This part joins the bend and twist axes of a welding arm's wrist. Datum: where the axes cross, with x along twist and y along bend.

- It swings between two tines, whose inner faces are at y ±56.
- At +y: a reducer with body 64, flange 80 and eight M4 on 72. Its seat is at y 38 and its back at y 23.
- At −y: a 30 x 42 x 7 bearing, outer face at y −54.
- In front, at x 46: a gear case of 108 diameter, with four M5 on 72 and two 4 mm dowels at (y, z) = (0, −38) and (14, 36).
- A 32 mm gearbox enters from the front at y −35, back to x 24. It is driven by a greased pair of mitre gears whose axes meet at x 0, y −35.
- A 14 mm torch cable follows the twist axis and bends ±130° where the axes cross.
- To set the bend's zero, a gauge with two pins enters this part and the −y tine, whose 3.5 mm hole opens downward at x 0, y −65, z −54.
- Peak torque 56 N m; welding spatter; 40 a year.

Nearly every surface here is a bore or a seat that must agree with the others. A casting would need all of them machined anyway, so at 40 a year I mill the part from a block of 6061-T6.

It is 108 mm wide, which leaves 2 mm at each tine. A 38 mm slot splits the rear into two ears, and the cable bends freely between them. It then leaves through a 30 mm bore, flared by 3 mm so that the mouth doesn't cut it. At 130° the line on which the cable arrives crosses the slot's floor only 26 mm from the twist axis (22 × tan 50°), so the cable has to bend round the floor's end, at z 45 or −45. Square edges would chafe it there, so both ends are rounded to 5 mm.

The ears have a 45 mm radius, which leaves 4.5 mm of wall round the reducer flange's 81 mm pocket. The mitre gears' room stops 4 mm short of the slot, so their grease stays off the cable. Two M6 ports, above and below, let grease in and out.

The part in FreeCAD (millimetres):

```python
"""Wrist body."""

import math
import FreeCAD as App
import Part
from FreeCAD import Vector

X, Y, Z = Vector(1, 0, 0), Vector(0, 1, 0), Vector(0, 0, 1)
LEAD_IN = 0.5
SEAT_FIT = 0.008  # grip of a ball bearing's seats
ZERO_MARK = (3.5, 4.5)  # a reamed hole on each side of a joint: a gauge with two pins enters both at the joint's zero
PITCH = {3: 0.5, 4: 0.7, 5: 0.8, 6: 1, 8: 1.25, 10: 1.5, 12: 1.75, 16: 2}
TAP_DRILL = {3: 2.5, 4: 3.3, 5: 4.2, 6: 5, 8: 6.8, 10: 8.5, 12: 10.2, 16: 14}
WAVE_17 = {"flange": 80, "body": 64, "length": 39, "seat": 24, "pcd": 72, "count": 8, "screw": 4}
EAR_IN, EAR_OUT, EAR_R, WRIST_FLOOR, WRIST_END = 19, 54, 45, 22, 46
J5_FACE, J5_BEARING = 62, (30, 42, 7)
LAY_Y = -35
GEARBOX = (32, 32)
GEARBOX_FACE = 56
WRIST_BORE = 30
WRIST_FLARE = 3
FLOOR_ROUND = 5  # at both ends of the slot's floor, round which the torch cable bends near 130 degrees
J6_RING_PCD = 72


def on(at, out):
    """A place on a face: z points out of it."""
    x_dir = Y if abs(out.x) > 0.9 else X
    return App.Placement(Vector(*at), App.Rotation(x_dir, out.cross(x_dir), out, "ZXY"))


def shift(x, y, z=0):
    return App.Placement(Vector(x, y, z), App.Rotation())


def polar(r, angle):
    return r * math.cos(math.radians(angle)), r * math.sin(math.radians(angle))


def circle_of(face, count, pcd, start=0):
    return [face * shift(*polar(pcd / 2, start + 360 * k / count)) for k in range(count)]


def case_holes(face, unit):
    return circle_of(face, unit["count"], unit["pcd"], 180 / unit["count"])


def drill(places, d, depth):
    return [Part.makeCylinder(d / 2, depth, p.Base, p.Rotation.multVec(Vector(0, 0, -1))) for p in places]


def tap(places, m, depth):
    """A metric coarse thread, drilled three pitches deeper."""
    return drill(places, m, depth) + drill(places, TAP_DRILL[m], depth + 3 * PITCH[m])


def grease_way(place, depth):
    """A passage to a gear room, tapped for a nipple or a plug."""
    return drill([place], 6, 10) + drill([place], TAP_DRILL[6], depth)


def turned(points, place):
    """Revolves (diameter, z) corners about the place's z."""
    corners = [Vector(d / 2, 0, z) for d, z in points]
    section = Part.Face(Part.makePolygon(corners + corners[:1]))
    return section.revolve(Vector(0, 0, 0), Z, 360).transformed(place.toMatrix())


def seat(face, steps):
    """A stepped bore into a face: (diameter, depth, lead-in) from the mouth down."""
    points, level = [(0, 0)], 0
    for d, depth, lead in steps:
        points += ([(d + 2 * lead, -level), (d, -level - lead)] if lead else [(d, -level)]) + [(d, -depth)]
        level = depth
    return [turned(points + [(0, -level)], face)]


WRIST_LEFT, WRIST_RIGHT, WRIST_FACE = on((0, EAR_OUT, 0), Y), on((0, -EAR_OUT, 0), -Y), on((WRIST_END, 0, 0), X)
J5_SEAT = [
    (WAVE_17["flange"] + 1, EAR_OUT - J5_FACE + WAVE_17["seat"], 0),
    (WAVE_17["body"], EAR_OUT - J5_FACE + WAVE_17["length"] + 0.5, LEAD_IN),
]
MITRE_ROOM = [(J5_BEARING[1] - SEAT_FIT, J5_BEARING[2], LEAD_IN), (38, 31, 0)]
GEARBOX_ROOM = GEARBOX[0] + 0.4
LAY_ROOM = [(GEARBOX_ROOM, WRIST_END - GEARBOX_FACE + GEARBOX[1] + 0.5, LEAD_IN), (23, 32, 0)]  # the gearbox goes in with its mitre gear on
WRIST_DOWELS = [(0, -38), (14, 36)]
WRIST_GREASE = [(on((6, LAY_Y, side * EAR_R), Z * side), 30) for side in (-1, 1)]
WRIST_ZERO = on((0, -48, -EAR_R), -Z)


def wrist_outline():
    y, r = -EAR_OUT, 2
    x, z = WRIST_END - r, EAR_R - r
    m = r * math.sqrt(0.5)
    return Part.Face(Part.Wire([
        Part.LineSegment(Vector(0, y, -EAR_R), Vector(x, y, -EAR_R)).toShape(),
        Part.Arc(Vector(x, y, -EAR_R), Vector(x + m, y, -z - m), Vector(WRIST_END, y, -z)).toShape(),
        Part.LineSegment(Vector(WRIST_END, y, -z), Vector(WRIST_END, y, z)).toShape(),
        Part.Arc(Vector(WRIST_END, y, z), Vector(x + m, y, z + m), Vector(x, y, EAR_R)).toShape(),
        Part.LineSegment(Vector(x, y, EAR_R), Vector(0, y, EAR_R)).toShape(),
        Part.Arc(Vector(0, y, EAR_R), Vector(-EAR_R, y, 0), Vector(0, y, -EAR_R)).toShape(),
    ]))


def slot_outline():
    """The cable's slot, seen along y; it widens round the rounded ends of its floor."""
    y, r = -EAR_IN, FLOOR_ROUND
    x, z = WRIST_FLOOR + r, EAR_R - r
    m = r * math.sqrt(0.5)
    outside = Part.makePolygon([
        Vector(x, y, EAR_R),
        Vector(x + r, y, EAR_R),
        Vector(x + r, y, EAR_R + 2 * r),
        Vector(-EAR_R - r, y, EAR_R + 2 * r),
        Vector(-EAR_R - r, y, -EAR_R - 2 * r),
        Vector(x + r, y, -EAR_R - 2 * r),
        Vector(x + r, y, -EAR_R),
        Vector(x, y, -EAR_R),
    ])
    return Part.Face(Part.Wire([
        Part.LineSegment(Vector(WRIST_FLOOR, y, -z), Vector(WRIST_FLOOR, y, z)).toShape(),
        Part.Arc(Vector(WRIST_FLOOR, y, z), Vector(x - m, y, z + m), Vector(x, y, EAR_R)).toShape(),
        *outside.Edges,
        Part.Arc(Vector(x, y, -EAR_R), Vector(x - m, y, -z - m), Vector(WRIST_FLOOR, y, -z)).toShape(),
    ]))


def make_wrist_body():
    wrist = wrist_outline().extrude(Y * (2 * EAR_OUT))
    cuts = [slot_outline().extrude(Y * (2 * EAR_IN))]
    cuts += seat(WRIST_LEFT, J5_SEAT)
    cuts += tap(case_holes(WRIST_LEFT * shift(0, 0, -J5_SEAT[0][1]), WAVE_17), WAVE_17["screw"], 8)
    cuts += seat(WRIST_RIGHT, MITRE_ROOM)
    cuts += seat(on((WRIST_FLOOR, 0, 0), -X), [(WRIST_BORE, WRIST_END - WRIST_FLOOR, WRIST_FLARE)])
    cuts += seat(WRIST_FACE * shift(LAY_Y, 0), LAY_ROOM)
    cuts += tap(circle_of(WRIST_FACE, 4, J6_RING_PCD, 45), 5, 10)
    cuts += drill([WRIST_FACE * shift(*p) for p in WRIST_DOWELS], 4, 7)
    for port in WRIST_GREASE:
        cuts += grease_way(*port)
    cuts += drill([WRIST_ZERO], *ZERO_MARK)
    for tool in cuts:
        wrist = wrist.cut(tool)
    return wrist.removeSplitter()


result = make_wrist_body()
Part.show(result)
```
